Close the left flank of a warehouse vehicle between two end shells whose seams are 200 mm ahead of and behind the axle. From axle, centreline and floor: the shells' sides end 304 mm out at the foot and lean in by 1°, with a ledge at 203 mm height, rounded to 7 mm at its edge, and above it a waist 265 mm out, under a ceiling at 240 mm. M5 threads wait in upright faces 263.5 mm out, 70 mm ahead and behind, 227 mm up, and in undersides 51.5 mm up, 286 mm out, 182 mm ahead and 126 mm behind. The wheel is 150 mm across, its outer face 282 mm out, and moves 7.4 mm up and down. A 22 x 100 mm antenna, stuck to the back of a plastic strip on the panel's face, 172 mm behind the axle and about 126 mm up, must not be screened. 300 a year, removable for service.

Wall, ledge and waist can be one sheet, so there are no joints between them to line up. I laser-cut 1.5 mm DC01 and bend it three times. It is 399 mm long, which leaves half a millimetre at each seam. The wall stands upright, 302 mm out: 2 mm inside the shells' ends at the foot. As they lean in and have the rounder edge, its upper bend stands up to 2 mm proud of them.

The foot has a 24 mm lip that stiffens the lower edge and takes two M5 screws from below. Two more go through the waist. All four holes are 5.5 mm.

The wheel would foul a full lip, so a notch 170 mm long cuts it back to 12 mm. At lip height the wheel is up to 147 mm long when it has dropped, so some 12 mm remains at each end.

Steel would blind the antenna. A window of 30 x 110 mm takes it in, with 4 mm free at each side and 5 mm at each end, and is covered by the plastic strip that carries it. The outer edges are broken, since hands lift the panel off.

CAD program (build123d, mm):

```python
"""Left panel."""

from build123d import *

SHELL_FOOT = 50
LEDGE = 203
CAP_FOOT = 240
SEAM = 200
WAIST_Y = 265
WAIST_TOP = CAP_FOOT - 4
PANEL_Y, PANEL_T, PANEL_LIP = 302, 1.5, 24
STRIP_X = -172
STRIP_Z = 126
STRIP_WINDOW = (30, 110)
CONTROLS_X = 150
SEAM_GAP = 1
SEAM_SCREW_X = 100
WHEEL_NOTCH = 170
RIB_T = 4
RIB_TOP = CAP_FOOT
BOX_Y = 186
WALL_Y = BOX_Y + RIB_T
OUTRIGGER_X = 214
WING_RIB_X = -126
TAB_HOLE = 32
BRACKET_X = 70
WAIST_SCREW_Z = 227
BRACKET_REACH = WAIST_Y - PANEL_T - WALL_Y
PANEL_SCREW_Y = 286
CLEAR = {3: 3.4, 4: 4.5, 5: 5.5, 6: 6.6, 8: 9, 12: 13.5}
UP = Rot(0, 0, 0)
DOWN = Rot(180, 0, 0)
FORE = Rot(90, 90, 0)
LEFT, RIGHT = Rot(90, 180, 0), Rot(90, 0, 0)
BOTH = (1, -1)
HEAD = (Align.CENTER, Align.CENTER, Align.MAX)


def at(x, y, z, way=UP):
    return Pos(x, y, z) * way


def flank(side):
    return LEFT if side > 0 else RIGHT


def each(frames, places):
    return [frame * place for frame in frames for place in places]


def sunk(places, depth):
    return [place * Pos(0, 0, -depth) for place in places]


STRIPS = [at(STRIP_X, side * PANEL_Y, STRIP_Z, flank(side)) for side in BOTH]
PANEL_BRACKETS = [at(x, side * WALL_Y, RIB_TOP, Rot(0, 0, side * 90)) for side, xs in ((1, (BRACKET_X, -BRACKET_X)), (-1, (BRACKET_X, -BRACKET_X, CONTROLS_X))) for x in xs]
WAIST_SCREW = at(BRACKET_REACH, 0, WAIST_SCREW_Z - RIB_TOP, FORE)
PANEL_TOP_SCREWS = sunk(each(PANEL_BRACKETS, [WAIST_SCREW]), -PANEL_T)
PANEL_FOOT_SCREWS = [at(x, side * PANEL_SCREW_Y, SHELL_FOOT, DOWN) for x in (OUTRIGGER_X - TAB_HOLE, WING_RIB_X) for side in BOTH]
SEAM_SCREW = at(SEAM_SCREW_X, -PANEL_SCREW_Y, SHELL_FOOT, DOWN)


def holes(places, d, depth):
    with Locations(*[place * Pos(0, 0, 0.5) for place in places]):
        Cylinder(d / 2, depth + 0.5, align=HEAD, mode=Mode.SUBTRACT)


def windows(places, long, wide, r, depth):
    """Rounded openings that reach so far to both sides of their places."""
    with BuildSketch(*[Plane(place) for place in places]) as opening:
        RectangleRounded(long, wide, r)
    extrude(opening.sketch, amount=depth, both=True, mode=Mode.SUBTRACT)


def outline(corners, plane=Plane.XY):
    """A sketch through corners (u, v) or (u, v, radius)."""
    with BuildSketch(plane) as sketch:
        with BuildLine():
            Polyline(*[corner[:2] for corner in corners], close=True)
        make_face()
        for u, v, r in (corner for corner in corners if len(corner) == 3):
            fillet(sketch.vertices().sort_by_distance((u, v, 0))[0], r)
    return sketch.sketch


def plate(corners, thick, plane=Plane.XY, mode=Mode.ADD):
    extrude(outline(corners, plane), amount=thick, dir=plane.z_dir, mode=mode)


def bent(line, thick, plane, long, r=None):
    """Sheet that lies to the left of a line of corners, bent at an inside radius r or of one thickness, extruded from the plane."""
    r = r or thick
    points = [Vector(*corner) for corner in line]
    ways = [(b - a).normalized() for a, b in zip(points, points[1:])]
    near, far = [], []
    for point, before, after in zip(points, ways[:1] + ways, ways + ways[-1:]):
        across = Vector(0, 0, 1).cross(before + after) * (thick / (1 + before.dot(after)))
        turn = before.cross(after).Z
        radii = [(), ()] if abs(turn) < 1e-6 else [(r + thick,), (r,)][::1 if turn > 0 else -1]
        near.append((point.X, point.Y, *radii[0]))
        far.append((point.X + across.X, point.Y + across.Y, *radii[1]))
    plate(near + far[::-1], long, plane)


def side_panel(side, back, front):
    """A panel between two seams: wall, ledge and waist in one sheet."""
    screws = [place for place in (*PANEL_TOP_SCREWS, *PANEL_FOOT_SCREWS, SEAM_SCREW) if side * place.position.Y > 0 and back < place.position.X < front]
    with BuildPart() as panel:
        line = [(PANEL_Y - PANEL_LIP, SHELL_FOOT), (PANEL_Y, SHELL_FOOT), (PANEL_Y, LEDGE), (WAIST_Y, LEDGE), (WAIST_Y, WAIST_TOP)]
        bent([(side * y, z) for y, z in line][::side], PANEL_T, Plane.YZ.offset(back + SEAM_GAP / 2), front - back - SEAM_GAP)
        holes(screws, CLEAR[5], PANEL_T)
    return panel.part


side = 1
front = SEAM

with BuildPart() as panel:
    add(side_panel(side, -SEAM, front))
    windows([Pos(0, side * (PANEL_Y - PANEL_LIP), SHELL_FOOT)], WHEEL_NOTCH, PANEL_LIP, 5, 4)  # clears the wheel
    windows([STRIPS[side < 0]], *STRIP_WINDOW, 5, 4)

result = panel.part
```
